Two equal plates, one turned over, hold eight free-running rollers in an omnidirectional wheel of 160 mm rolling radius. Measure from the wheel's middle.

- Hub: 133.9 mm spigot; shoulder 176 mm across at 48 mm; eight M8 threads and two 8 mm dowels on an 80 mm radius. A thread stands at the angle of each roller's crossing; the dowels are opposite each other, midway between threads.
- Wheel width: 160 mm.
- Roller axes cross the mid-plane at 125 mm radius. Seen from outside, their outer ends lean 45° clockwise.
- Rollers: barrels 161 mm long, 70 across in the middle, 47 at the ends. Each must be replaceable alone.
- Along each roller's axis: a 27 × 2 mm thrust washer backed at 84.5 mm, round it an O-ring 28 × 2 mm backed at 84, a 20 mm axle whose end chamfer begins at 91.9, and a nut seat at 93 with room for 24 mm washers. Thrust washer and O-ring run against a 32 mm ring on the roller, whose face stands at 82.25. The nuts draw each plate in by 0.1.

One roller end takes up to 9.2 kN; wheel torque peaks at 280 N m. The load squeezes the rollers by 1.5 mm, and the plate must then clear the floor by 3. Yearly need: 200.

The plate must hold eight slanted axles exactly and still let each roller out. I mill it from 6061-T6 plate, indexing for the eight roller places.

It is 32 mm thick and 310 mm across. At 155 mm radius it keeps 3.5 mm off the floor under load. The pockets open to the rim, so a roller is laid in from outside and its axle pushed through afterwards. They narrow in four steps, 69, 63, 57 and 51 mm wide, which follow the barrel with at least 1.2 mm of air and leave metal where it tapers.

Each axle hole is reamed to 20 mm over 8.5 mm of length, of which the axle's chamfer leaves 7.5 mm to bear. 9.2 kN on 20 × 7.5 mm is 61 MPa, moderate for this alloy. The seats for thrust washer, O-ring and nut are cut on the same slanted axis, because their spacing sets the roller's end play.

The bore slips over the hub with 0.1 mm of play, eight counterbored M8 screws clamp the plate, and two dowels, with 0.05 mm of play, fix its centre and its angle.

CAD program (FreeCAD, mm):

```python
"""Left hand plate."""

from math import atan2, cos, degrees, radians, sin, tan
import FreeCAD as App
import Part
from FreeCAD import Vector

WHEEL_W = 160
FACE = WHEEL_W / 2
PLATE_D, PLATE_T, PLATE_EDGE, RECESS_D, RECESS_DEPTH = 310, 32, 3, 216, 3
SPIGOT_D = 134
BOLT_R, BOLT_SEAT_D, BOLT_SEAT_DEPTH, DOWEL_D, DOWEL_ANGLE = 80, 14, 11.5, 8, 112.5
DOWEL_PLAY = 0.05
ROLLERS, ROLLER_ANGLE, ROLLER_CIRCLE = 8, 45, 125
SEAT = 84.5
NUT_SEAT = 93
NUT_POCKET_D = 25
NEEDLE_BORE = 20
AXLE_HOLE = NEEDLE_BORE
THRUST_D = 27
THRUST_T = 2
THRUST_PLAY = 0.1
O_RING_BORE, O_RING_CORD, O_RING_FLOOR, O_RING_DEPTH = 28, 2, SEAT - 0.5, 1.2  # squeezed 10 to 25 % over the whole end play
O_RING_SEAT_D = O_RING_BORE + 2 * O_RING_CORD + THRUST_PLAY
POCKETS, POCKET_L = ((51, O_RING_FLOOR - O_RING_DEPTH), (57, 78), (63, 68), (69, 53)), 32  # width, and where it ends along the roller's axis
CLEAR = {3: 3.4, 4: 4.5, 5: 5.5, 6: 6.6, 8: 9, 10: 11, 12: 13.5, 16: 17.5, 20: 21}
LEAD_IN = 0.8
X, Z = Vector(1, 0, 0), Vector(0, 0, 1)


def half_section(*points):
    """The half section, as (r, z), of a round piece."""
    corners = [Vector(r, 0, z) for r, z in points]
    return Part.Face(Part.makePolygon(corners + corners[:1]))


def circle_of(radius, count, start=0):
    return [(radius * cos(radians(start + 360 * k / count)), radius * sin(radians(start + 360 * k / count))) for k in range(count)]


def roller_frames(hand):
    """Each roller's place in its wheel: z along its axle toward the outer plate, x away from the hub."""
    tilted = App.Placement(Vector(ROLLER_CIRCLE, 0, 0), App.Rotation(X, -hand * ROLLER_ANGLE))
    return [App.Placement(Vector(0, 0, 0), App.Rotation(Z, 360 * k / ROLLERS)) * tilted for k in range(ROLLERS)]


def slot(length, width, z):
    """A slot's face at height z, its round ends centred on x = 0 and x = length."""
    r = width / 2
    a, b = Vector(0, -r, z), Vector(length, -r, z)
    c, d = Vector(length, r, z), Vector(0, r, z)
    return Part.Face(Part.Wire([
        Part.LineSegment(a, b).toShape(),
        Part.Arc(b, Vector(length + r, 0, z), c).toShape(),
        Part.LineSegment(c, d).toShape(),
        Part.Arc(d, Vector(-r, 0, z), a).toShape(),
    ]))


PLATE_BOLTS, PLATE_DOWELS = circle_of(BOLT_R, ROLLERS), circle_of(BOLT_R, 2, DOWEL_ANGLE)
PLATE_BACK = FACE - PLATE_T


def wheel_plate(hand):
    """The outer plate of a wheel; turned over, it is the inner one."""
    rim, bore = PLATE_D / 2, SPIGOT_D / 2
    section = half_section((bore + LEAD_IN, PLATE_BACK), (rim, PLATE_BACK), (rim, FACE - PLATE_EDGE), (rim - PLATE_EDGE, FACE), (RECESS_D / 2 + RECESS_DEPTH, FACE),
                           (RECESS_D / 2, FACE - RECESS_DEPTH), (bore, FACE - RECESS_DEPTH), (bore, PLATE_BACK + LEAD_IN))
    # start the turn inside a nut pocket, so that the seam does not split the rim's chamfer
    seam = hand * degrees(atan2(FACE * tan(radians(ROLLER_ANGLE)), ROLLER_CIRCLE))
    section.rotate(Vector(0, 0, 0), Z, seam)
    plate = section.revolve(Vector(0, 0, 0), Z, 360)

    for x, y in PLATE_BOLTS:
        plate = plate.cut(Part.makeCylinder(CLEAR[8] / 2, PLATE_T, Vector(x, y, PLATE_BACK)))
        plate = plate.cut(Part.makeCylinder(BOLT_SEAT_D / 2, BOLT_SEAT_DEPTH, Vector(x, y, FACE - BOLT_SEAT_DEPTH)))
    for x, y in PLATE_DOWELS:
        plate = plate.cut(Part.makeCylinder((DOWEL_D + DOWEL_PLAY) / 2, PLATE_T, Vector(x, y, PLATE_BACK)))

    frames = roller_frames(hand)
    for width, end in POCKETS:  # open to the rim, so that a roller can be laid in
        pocket = slot(POCKET_L, width, end).extrude(Vector(0, 0, -40))
        for frame in frames:
            plate = plate.cut(pocket.transformed(frame.toMatrix()))

    # O-ring seat, thrust washer seat, axle hole with its countersink, and nut pocket
    o_ring, thrust = O_RING_SEAT_D / 2, (THRUST_D + THRUST_PLAY) / 2
    axle, nut = AXLE_HOLE / 2, NUT_POCKET_D / 2
    seats = half_section((0, O_RING_FLOOR - THRUST_T), (o_ring, O_RING_FLOOR - THRUST_T), (o_ring, O_RING_FLOOR), (thrust, O_RING_FLOOR),
                         (thrust, SEAT), (axle, SEAT), (axle, NUT_SEAT - 0.3), (axle + 0.3, NUT_SEAT),
                         (nut, NUT_SEAT), (nut, NUT_SEAT + 40), (0, NUT_SEAT + 40)).revolve(Vector(0, 0, 0), Z, 360)
    for frame in frames:
        plate = plate.cut(seats.transformed(frame.toMatrix()))
    return plate.removeSplitter()


def make_left_hand_plate():
    return wheel_plate(-1)


result = make_left_hand_plate()
Part.show(result)
```
